The roof of a toy car swings up through 90° to lift a robot's chest. This lever carries the roof on its hinge and takes the push of a rod. Datum: the hinge axis, at the car's centre line.

- Hinge: a 2 mm steel pin in fixed lugs that reach 8.6 mm to each side.
- Rod: its pin has a 2.5 mm end and sits 4.2 mm ahead of the axis and 8.2 mm below it. The rod's inner face runs 20.3 mm to the right.
- Roof: three 5 mm bosses, 7.2 mm ahead, at the centre and 12 mm to each side. They end 3.2 mm below the axis and take 2.3 × 6 mm screws from underneath. Over the lever a rib on each side, 10.1 to 11.5 mm from the centre, reaches down to 2.1 mm below the axis and ends 8.4 mm ahead of it.

From 14 to 21 mm from the centre, the fixed rear body begins 3.9 mm ahead of the axis. There it is a skin that lies between the height of the axis and 3 mm above it, and its edge leans back to about 2.7 mm ahead where it is highest. The rod carries 9 N in running and 41 N when a child forces the roof. 200,000 a year.

The lever turns on steel at every lift and takes 41 N at one side, so I mould it in acetal, which runs well on a greased pin.

A 2.4 mm plate lies under the roof. At the screws it is sunk to 1.3 mm, and the roof's bosses stand in these pockets. A 6 mm screw then still grips 4.7 mm, twice its diameter.

Two knuckles start 8.9 mm from the centre, just outside the fixed lugs, with 2.15 mm bores. On the right a 4 mm thick arm drops to the rod's pin and ends 0.2 mm short of the rod. Its 2.47 mm hole grips the 2.5 mm pin. The rod's 41 N acts outside the arm and tilts the pin, so the hole's edge sees about 31 MPa: 4 from the push and 27 from the tilt.

The push comes from one side, so a raised pad stiffens the plate between the arm and the nearest screw. Beside the centre the plate stops 4.3 mm ahead of the axis, clear of the rear body. Slides form the cross holes.

CAD program (FreeCAD, mm):

```python
"""Lift lever, in the car's axes: x to the rear, y to the right, z up. The hinge axis lies at x = 22, z = 68.5."""

import math
import FreeCAD as App
import Part
from FreeCAD import Vector

SIDES = (-1, 1)


def polar(radius, degrees, about=(0, 0)):
    return about[0] + radius * math.cos(math.radians(degrees)), about[1] + radius * math.sin(math.radians(degrees))


DRAFT = 0.7
CLEARANCE_HOLE = 2.5
BOSS = 4.8
SHORT_SEAT = 1.3
HINGE_BORE = 2.15
TURNTABLE_X = -17
MODULE = 0.5
CRANK_MODULE = 0.7
PINION = 10
CLUSTER_PINION = 12
DRIVE_GEAR = 30
WORM_WHEEL = 33
CRANK_GEAR = 40
MESH_PLAY = 0.05
WORM_D = 6
WORM_X = TURNTABLE_X + MODULE * (CLUSTER_PINION + DRIVE_GEAR) / 2 + MESH_PLAY
CLUTCH = (WORM_X + (WORM_D + MODULE * WORM_WHEEL) / 2 + MESH_PLAY, 48)
CRANK = polar(CRANK_MODULE * (PINION + CRANK_GEAR) / 2 + MESH_PLAY, -5, CLUTCH)
ROOF_HINGE = (22, 68.5)
THROW = 6.5
ROD_LENGTH = math.sqrt(math.dist(CRANK, ROOF_HINGE) ** 2 - THROW**2)
ROD_ANGLE = math.degrees(math.atan2(ROOF_HINGE[1] - CRANK[1], ROOF_HINGE[0] - CRANK[0]) + math.atan2(THROW, ROD_LENGTH))
LEVER_PIN = polar(ROD_LENGTH - THROW, ROD_ANGLE, CRANK)
LEVER_Y = (16.1, 20.1)
ROD_PIN_BORE = 2.47
LEVER_X, LEVER_Z, LEVER_PLATE = (5, 19.2), 64, 2.4
LEVER_SCREWS = [(14.8, y) for y in (-12, 0, 12)]  # in robot form this row stands 7 above the hinge
RIB_Y = (10.1, 11.5)
LEVER_KNUCKLE_Y = (8.9, 13.3)


def outline(points, height, inset=0, radius=0):
    """A convex profile, given counterclockwise in (x, y), as a wire at a height. Its sides are moved inward by the inset."""
    corners = [Vector(u, v, height) for u, v in points]
    ways = [(b - a).normalize() for a, b in zip(corners, corners[1:] + corners[:1])]
    inward = [Vector(-way.y, way.x, 0) for way in ways]
    centres = []
    for i, corner in enumerate(corners):
        m, n = inward[i - 1], inward[i]
        centres.append(corner + (m + n) * ((radius or inset) / (1 + m.dot(n))))
    if not radius:
        return Part.makePolygon(centres + centres[:1])
    r = radius - inset
    edges = []
    for i, centre in enumerate(centres):
        m, n = inward[i - 1], inward[i]
        end = centre - n * r
        edges.append(Part.Arc(centre - m * r, centre - (m + n).normalize() * r, end).toShape())
        edges.append(Part.LineSegment(end, centres[(i + 1) % len(centres)] - n * r).toShape())
    return Part.Wire(edges)


def oblong(u0, u1, v0, v1):
    return [(u0, v0), (u1, v0), (u1, v1), (u0, v1)]


def pad(points, start, end, radius=0):
    """A profile drawn in (x, y), extruded along Z. It is full size at start and narrows by the draft."""
    inset = (end - start) * math.tan(math.radians(DRAFT))
    return Part.makeLoft([outline(points, start, 0, radius), outline(points, end, inset, radius)], True, True)


def blade(profile, inner, outer, root, tip):
    """A side profile as an upright plate between two y. It is thickest at the height root and drafted toward tip."""
    taper = math.copysign(abs(tip - root) * math.tan(math.radians(DRAFT)), outer - inner)
    section = [(inner, root), (outer, root), (outer - taper, tip), (inner + taper, tip)]
    side = Part.Face(Part.makePolygon([Vector(u, 2 * inner - outer, v) for u, v in profile + profile[:1]]))
    across = Part.Face(Part.makePolygon([Vector(0, u, v) for u, v in section + section[:1]]))
    return side.extrude(Vector(0, 3 * (outer - inner), 0)).common(across.extrude(Vector(30, 0, 0)))


LEVER_BEAM_X = 17.7  # more than 14 mm from the centre the plate stays ahead of the rear body's edge
LEVER_BACK = [(LEVER_BEAM_X, LEVER_Z), (LEVER_PIN[0] + 3.1, LEVER_PIN[1] + 1.2)]

top, (front, rear), (x, z), pin = LEVER_Z + LEVER_PLATE, LEVER_X, ROOF_HINGE, LEVER_PIN
knuckle = [(LEVER_BEAM_X - 0.1, LEVER_Z), (x + 2.25, LEVER_Z), *[polar(2.2, a, ROOF_HINGE) for a in range(0, 121, 30)], (LEVER_BEAM_X, z)]
arm = [(10.4, LEVER_Z), *LEVER_BACK, *[polar(3.3, a, pin) for a in (-22, -68, -112, -150)]]

plate = pad([(front, -16), (LEVER_BEAM_X, -16), (LEVER_BEAM_X, LEVER_Y[1]), (front + 2, LEVER_Y[1]), (front, 16)], LEVER_Z, top)
parts = [
    pad(oblong(rear - 3, rear, -LEVER_KNUCKLE_Y[1] + 0.2, LEVER_KNUCKLE_Y[1] - 0.2), LEVER_Z, top),
    pad(oblong(LEVER_BEAM_X + 0.1, rear - 0.1, -LEVER_KNUCKLE_Y[0] - 1, LEVER_KNUCKLE_Y[0] + 1), top, z - 0.2),
    # the beam that carries the arm
    pad(oblong(front + 2.2, LEVER_BEAM_X - 0.1, RIB_Y[1] + 0.5, LEVER_Y[1] - 0.2), top, top + 1.4, 1),
]
parts += [blade(knuckle, s * LEVER_KNUCKLE_Y[0], s * LEVER_KNUCKLE_Y[1], LEVER_Z, z + 3) for s in SIDES]
parts.append(blade(arm, *LEVER_Y, LEVER_Z, 52))
lever = plate.multiFuse(parts).removeSplitter()

seat = LEVER_Z + SHORT_SEAT
seat_radius = (BOSS + 0.5) / 2
seat_taper = (z - seat) * math.tan(math.radians(DRAFT))
cuts = []
for u, v in LEVER_SCREWS:
    cuts.append(Part.makeCone(seat_radius - seat_taper, seat_radius, z - seat, Vector(u, v, seat)))
    cuts.append(Part.makeCylinder(CLEARANCE_HOLE / 2, 10, Vector(u, v, 60)))
cuts.append(Part.makeCylinder(HINGE_BORE / 2, 30, Vector(x, -15, z), Vector(0, 1, 0)))
cuts.append(Part.makeCylinder(ROD_PIN_BORE / 2, 10, Vector(pin[0], 15, pin[1]), Vector(0, 1, 0)))
for tool in cuts:
    lever = lever.cut(tool)

result = lever.removeSplitter()
Part.show(result)
```
